The patient in a walking trainer steadies himself on a rail at his right side, which is carried by a steel block on the moving carriage behind him. From the centre of the block's outer face, his hand grip lies 108 mm outward and 249 up, and runs level from 550 to 660 ahead; it is a sleeve with a 30.2 mm bore, closed for its last 14 mm. The powered leg beside him reaches 89 outward, and the chassis ends 198 outward. He weighs up to 100 kg, and may press down with 400 N at the grip's rear end. One is needed per machine, 100 a year.

A single bent tube reaches from block to grip with no joint on the way. It leaves the block sideways, turns forward 108 mm out, climbs at 45 degrees and levels off for the grip. Its inner side then passes the leg with about 4 mm to spare.

The tube is 30 x 3. At the first bend 400 N x 500 mm makes 200 N m, or 128 MPa. If he rests his whole weight on the same point of the grip it is about 313 MPa: S355 still holds, where ordinary S235 would yield.

All three bends have a 50 mm radius, so one former makes them. The tube stops 14 mm before the grip's end, against the closed part of the sleeve. It is powder coated after the block is welded on.

The model, in CadQuery:

```python
"""Right handrail. x is forward, y left, z up; the tube starts at the middle of the block's outer face, which lies at (272, -202, 906) here."""

import cadquery as cq

RIGHT = -1
TUBE_WALL = 3
HANDLE_D = 30
HANDLE_R = 50
RAIL_ROOT = (272, 172)
RAIL_BOSS = (34, 60, 35)
HANDRAIL_Y = 310
HANDRAIL_Z = (906, 1155)
HANDRAIL_RISE_X = 466
GRIP_X = (822, 932)


def handrail_path(side):
    (x, y), (low, high) = RAIL_ROOT, HANDRAIL_Z
    out = side * HANDRAIL_Y
    return [(x, side * (y + RAIL_BOSS[1] / 2), low), (x, out, low), (HANDRAIL_RISE_X, out, low), (HANDRAIL_RISE_X + high - low, out, high), (GRIP_X[1] - 14, out, high)]


points = handrail_path(RIGHT)
radius = HANDLE_R
d = HANDLE_D
wall = TUBE_WALL

line = cq.Wire.makePolygon([cq.Vector(*p) for p in points]).fillet(radius)

result = (
    cq.Workplane("XZ", origin=points[0])
    .circle(d / 2)
    .circle(d / 2 - wall)
    .sweep(cq.Workplane(obj=line))
)
```
